This plate closes the top of a spraying drone's frame and holds six arms down. Take the frame's centre as datum, with arms at 30°, 90° and so on.

- Each arm has two clamps under the plate, at radii 150 and 196. Each clamp has M4 screws 23.5 either side of the arm's axis, under 12 mm washers, and 3 mm locating pins at ±12.
- An M3 screw enters each arm at radius 150. An M3 pillar stands at radius 138.25, 15.7 to the left looking outward.
- M3 pillars stand at radius 191, midway between arms.
- A twelve-sided circuit board, 160 across flats, must pass up through the middle. A lid above it is screwed down at radius 92, midway between arms, into 4.26 mm knurled nuts.
- An antenna lead rises at radius 167, at 241°.

At full thrust an outer clamp pushes up with 1.5 kN. The surrounding wall leaves 215 mm towards the arms and 201 between them. Expect spray mist. We need 150 a year, cheaply.

The plate is flat and full of holes, so I rout it from sheet. Phenolic laminate stands the mist and costs much less than carbon. At 3 mm, the outer clamp's 1.5 kN, shared by two washers of 97 mm² net, presses on it with 8 MPa.

The outline has twelve sides, 211 mm from the centre towards the arms and 197 between them, which leaves at least 4 mm to the wall. The middle opening is 168 mm, because the board measures 165.6 over its corners. The lid's nut holes are 4.2 mm, so that the knurls bite, and keep 5.9 mm of laminate to the opening.

A 52 × 24 mm slot at radius 162 passes the antenna lead. I repeat it between all the arms. Every hole pattern then repeats at 60°, and the plate fits in any of six positions.

The model, in CadQuery:

```python
"""Upper plate."""

import math
import cadquery as cq

ARMS = (30, 90, 150, 210, 270, 330)
SIDES = (0, 60, 120, 180, 240, 300)  # the walls between the arms
CLEAR = {3: 3.4, 4: 4.5, 5: 5.5, 6: 6.6}  # clearance holes
WALL_FACET, WALL_SIDE = 218, 204  # from the centre to the arm faces and to the sides, at the rim
PLATE_T = 3
PLATE_INSET = 7
POST_R = 191
CLAMP_R = (150, 196)
CLAMP_BOLT_Y = 23.5
SADDLE_PIN, SADDLE_PIN_Y = (3, 8), 12  # two spring pins fix each saddle to its plate
ACCESS_BOLT_R = 92
OPENING_R = 84
POST_AF = 5.5
SLOT = (26, 12)
FOLD_R = 250
ROOT_END = -109
STOP_POST = (FOLD_R + ROOT_END - POST_AF / 2, 15.7)


def turned(angle, x, y=0):
    """The point x, y turned about the vertical axis."""
    c, s = math.cos(math.radians(angle)), math.sin(math.radians(angle))
    return (x * c - y * s, x * s + y * c)


def body_outline(inset):
    """The corners of the body's twelve-sided plan, inset from the rim."""
    facet, side = WALL_FACET - inset, WALL_SIDE - inset
    half = 2 * side - facet * math.sqrt(3)
    return [turned(a, facet, s * half) for a in ARMS for s in (-1, 1)]


CLAMP_BOLTS = [turned(a, r, s * CLAMP_BOLT_Y) for a in ARMS for r in CLAMP_R for s in (-1, 1)]
SADDLE_PINS = [turned(a, r, s * SADDLE_PIN_Y) for a in ARMS for r in CLAMP_R for s in (-1, 1)]
POSTS = [turned(a, POST_R) for a in SIDES]
STOP_POSTS = [turned(a, *STOP_POST) for a in ARMS]
RETAINERS = [turned(a, CLAMP_R[0]) for a in ARMS]
ACCESS_BOLTS = [turned(a, ACCESS_BOLT_R) for a in SIDES]
UPPER_HOLES = {SADDLE_PIN[0]: SADDLE_PINS, CLEAR[3]: POSTS + STOP_POSTS + RETAINERS, CLEAR[4]: CLAMP_BOLTS, 4.2: ACCESS_BOLTS}

piece = (
    cq.Workplane("XY")
    .polyline(body_outline(PLATE_INSET))
    .close()
    .extrude(PLATE_T)
    .edges("|Z")
    .fillet(6)
)

piece = (
    piece.faces(">Z")
    .workplane(origin=(0, 0, 0))
    .circle(OPENING_R)
    .polarArray(162, 0, 360, len(SIDES))
    .slot2D(2 * SLOT[0], 2 * SLOT[1], 90)
    .cutThruAll()
)

for d, places in UPPER_HOLES.items():
    piece = piece.faces(">Z").workplane(origin=(0, 0, 0)).pushPoints(places).hole(d)

result = piece
```
